- Seats two lift motors, above and below a drone's boom, and fairs the boom behind them. The boom runs on to the tail.
- Datum: where the upright motor axis meets the boom's axis.
- Boom: 44 mm tube, rising 1.2° toward the tail.
- Motor dishes, 80 mm across, bear 39 mm above and 33.5 mm below.
- Four hexagon posts, 5.5 mm across flats, join the dishes on a 35 mm radius, at 60, 120, 240 and 300° from straight aft; they must not turn.
- Two sockets, 16 × 6 mm, pass through windows in the tube, 16 mm aft and 5 mm off centre: the upper one right, its face 29 mm up, the lower one left, 23.5 mm down.
- Speed controllers in the dishes need air.
- Fairings join 44 mm ahead (56 × 65 mm oval) and 284 mm aft (about 54 × 59 mm).
- Loads: 66 N up, 1.3 N m of twist.
- 60 a year.

The motors must stand upright on a tube that slopes by 1.2°, and the tube runs on to the tail. So the saddle is a sleeve with a 44.3 mm bore that slides on from the tail end and is bonded. PA12, sintered, gives seats and fairing in one piece.

- Two round seats, 80 mm across and 3 mm thick, take the dishes. Between them the body narrows to a waist and runs into the boom's oval.
- Cross walls at the motor axis and 43 mm behind it carry the seats' load to the tube.
- The posts run in hexagonal holes with their own columns, so they can't turn.
- The socket seats line up with the windows in the tube. Once the sockets are in, they fix the saddle's angle.
- Openings in each seat let air reach the speed controllers and fingers reach the plugs.
- The fairing's skin is 0.9 mm.

CAD program (CadQuery, mm):

```python
"""Rotor saddle, drawn where it sits along the drone: x runs aft, y to the right, z up. The brief's datum lies at (1278, 0, 484.25)."""

import math
import cadquery as cq


class Station:
    def __init__(self, x, z, gap):
        self.x, self.z, self.gap = x, z, gap


LEFT, RIGHT = -1, 1
SIDES = (LEFT, RIGHT)
FAIRING_WALL = 0.9
FLANGE = 2
BOND = 0.15  # glue line, and play a side in printed bores
BOOM_Z = 462
BOOM_RISE = 1.2
BOOM = [(628, 27, 443.5, 497.5, 470.5), (760, 27.5, 445, 502, 473.5), (900, 28, 447, 509, 478), (1026, 28, 448, 513, 480.5),
        (1226, 28, 452, 517, 484.5), (1386, 28, 456, 520, 488), (1506, 27.5, 461, 522, 491), (1646, 26, 467, 522, 494),
        (1740, 23.5, 471, 520, 495), (1800, 20.5, 474, 517, 495.5), (1878, 14.5, 480, 512, 496), (1890, 10, 484, 508, 496)]
BOOM_FULLNESS = (2.2, 2.2)
BOOM_SEAMS = (945, 1234, 1562)
BOOM_TUBE = (44, 42.5)
FRONT, REAR = Station(216, 462, 47.5), Station(1278, 487, 72.5)
DISH_D = 80
DISH_H = 15.5
POST_AF = 5.5
POST_CIRCLE = 35
POST_ANGLES = (60, 120, 240, 300)
DRIVE_PLUG, DRIVE_SOCKET_H, DRIVE_PLUG_AT = (16, 6, 8), 12, (-16, -5, -DISH_H - 10)  # each controller's plug, under its dish


def bisect(values, x):
    """How many of the rising values are not above x."""
    return sum(v <= x for v in values)


def through(rows, x):
    """The row at x, on curves that pass through the given rows and never overshoot them."""
    k = min(max(bisect([r[0] for r in rows], x) - 1, 0), len(rows) - 2)
    rate = lambda i, j: (rows[i + 1][j] - rows[i][j]) / (rows[i + 1][0] - rows[i][0])

    def slope(i, j):
        p, q = rate(max(i - 1, 0), j), rate(min(i, len(rows) - 2), j)
        return 2 * p * q / (p + q) if p * q > 0 else 0

    h = rows[k + 1][0] - rows[k][0]
    t = min(max((x - rows[k][0]) / h, 0), 1)
    return [(1 + 2 * t) * (1 - t) ** 2 * rows[k][j] + t * (1 - t) ** 2 * h * slope(k, j) + t * t * (3 - 2 * t) * rows[k + 1][j]
            + t * t * (t - 1) * h * slope(k + 1, j) for j in range(1, len(rows[0]))]


def stations(rows, x0, x1, count):
    """Places from x0 to x1 that lie closer where the outline is steep."""
    fine = [x0 + (x1 - x0) * k / 600 for k in range(601)]
    sizes = [through(rows, x) for x in fine]
    run = [0]
    for a, b in zip(sizes, sizes[1:]):
        run.append(run[-1] + math.hypot(fine[1] - fine[0], max(abs(v - u) for u, v in zip(a, b))))
    return [x0, *(fine[bisect(run, run[-1] * k / count)] for k in range(1, count)), x1]


def oval(x, half, low, high, mid, fullness):
    """A rounded section at x: half to each side, from low to high, widest at mid."""
    edges = []
    for side in SIDES:
        points = []
        for k in range(13):
            c, s = math.sin(k * math.pi / 12), -math.cos(k * math.pi / 12)
            n, reach = (fullness[0], high - mid) if s > 0 else (fullness[1], mid - low)
            r = (abs(c) ** n + abs(s) ** n) ** (-1 / n)
            points.append(cq.Vector(x, side * half * r * c, mid + reach * r * s))
        way = cq.Vector(0, side * half * math.pi / 12, 0)
        edges.append(cq.Edge.makeSpline(points, tangents=[way, way * -1], parameters=list(range(13)), scale=False))
    return cq.Wire.assembleEdges(edges)


def section(rows, fullness, x, inset=0.0):
    """The section of a body of rows at x, inset square to its skin."""
    near = [(through(rows, x + inset * k / 4), inset * math.sqrt(1 - k * k / 16)) for k in (range(-4, 5) if inset > 0 else [0])]
    return oval(x, min(r[0] - w for r, w in near), max(r[1] + w for r, w in near), min(r[2] - w for r, w in near), through(rows, x)[3], fullness)


def boom(x0, x1, inset=0.0):
    sections = [section(BOOM, BOOM_FULLNESS, x, inset) for x in stations(BOOM, x0, x1, 5)]
    return cq.Workplane(obj=cq.Solid.makeLoft(sections))


def boom_point(x, y=0.0, above=0.0):
    return cq.Vector(x, y, BOOM_Z + (x - FRONT.x) * math.tan(math.radians(BOOM_RISE)) + above)


def polar(radius, angles):
    return [(radius * math.cos(math.radians(a)), radius * math.sin(math.radians(a))) for a in angles]


def tube_bore(x0, x1):
    start = boom_point(x0)
    way = boom_point(x1) - start
    return cq.Workplane(cq.Plane(origin=start, normal=way)).circle(BOOM_TUBE[0] / 2 + BOND).extrude(way.Length)


def bulkheads(places, thick):
    return cq.Workplane(origin=(0, 0, REAR.z)).pushPoints([(x, 0) for x in places]).box(thick, 200, 200)


def drive_socket_place(station, up):
    """From the middle between a station's dishes: the face on which a controller's plug sits."""
    x, y, z = DRIVE_PLUG_AT
    turn = -1 if station is REAR else 1
    return turn * x, turn * up * y, up * (station.gap / 2 + DISH_H + z)


def drive_socket_way(station, up, grow=BOND, below=DRIVE_SOCKET_H + 1, above=4):
    x, y, z = drive_socket_place(station, up)
    return (
        cq.Workplane()
        .box(DRIVE_PLUG[0] + 2 * grow, DRIVE_PLUG[1] + 2 * grow, below + above)
        .translate((x, y, z + up * (above - below) / 2))
    )


def saddle_shape(inset):
    """The waisted seat of the rear dishes."""
    half, r = REAR.gap / 2 - 1.5 * inset, DISH_D / 2 - inset
    waist = [(31, -24), (26.5, -12), (25.5, 0), (26.5, 12), (31, 24), (40, REAR.gap / 2 - 4)]
    return (
        cq.Workplane("XZ", origin=middle)
        .polyline([(r, REAR.gap / 2 - 4), (r, half), (0, half), (0, -half), (r, -half), (r, 4 - REAR.gap / 2)])
        .spline([(radius - inset, z) for radius, z in waist], includeCurrent=True)
        .close()
        .revolve(360, (0, 0, 0), (0, 1, 0))
    )


x0, x1 = BOOM_SEAMS[1:]
middle = (REAR.x, 0, REAR.z)
posts = cq.Workplane(origin=middle).pushPoints(polar(POST_CIRCLE, POST_ANGLES))

room = (
    boom(x0 + FLANGE, x1 - FLANGE, FAIRING_WALL)
    .union(saddle_shape(2))
    .cut(bulkheads((REAR.x, REAR.x + 43), 3))
    .cut(bulkheads([1440], FLANGE))
    .cut(posts.circle(POST_AF / 2 + 1.85).extrude(REAR.gap, both=True))
)

saddle = (
    boom(x0, x1)
    .union(saddle_shape(0))
    .cut(room)
    # air for the controllers
    .cut(cq.Workplane(origin=middle).center(-22, 0).circle(9).extrude(REAR.gap, both=True))
    # room for fingers at the plugs
    .cut(cq.Workplane(origin=middle).center(17, 0).circle(14).extrude(REAR.gap, both=True))
)

# seats of the sockets, which clock the saddle on the boom
for up in SIDES:
    for dx in (-6, 0):
        saddle = saddle.union(drive_socket_way(REAR, up, 1.6, 8, 1.5).translate((REAR.x + dx, 0, REAR.z)))
for up in SIDES:
    saddle = saddle.cut(drive_socket_way(REAR, up).translate(middle))

saddle = saddle.cut(tube_bore(x0 - 1, x1 + 1))
post_holes = posts.polygon(6, (POST_AF + 2 * BOND) / math.cos(math.pi / 6)).extrude(REAR.gap, both=True)
saddle = saddle.cut(post_holes)

result = saddle
```
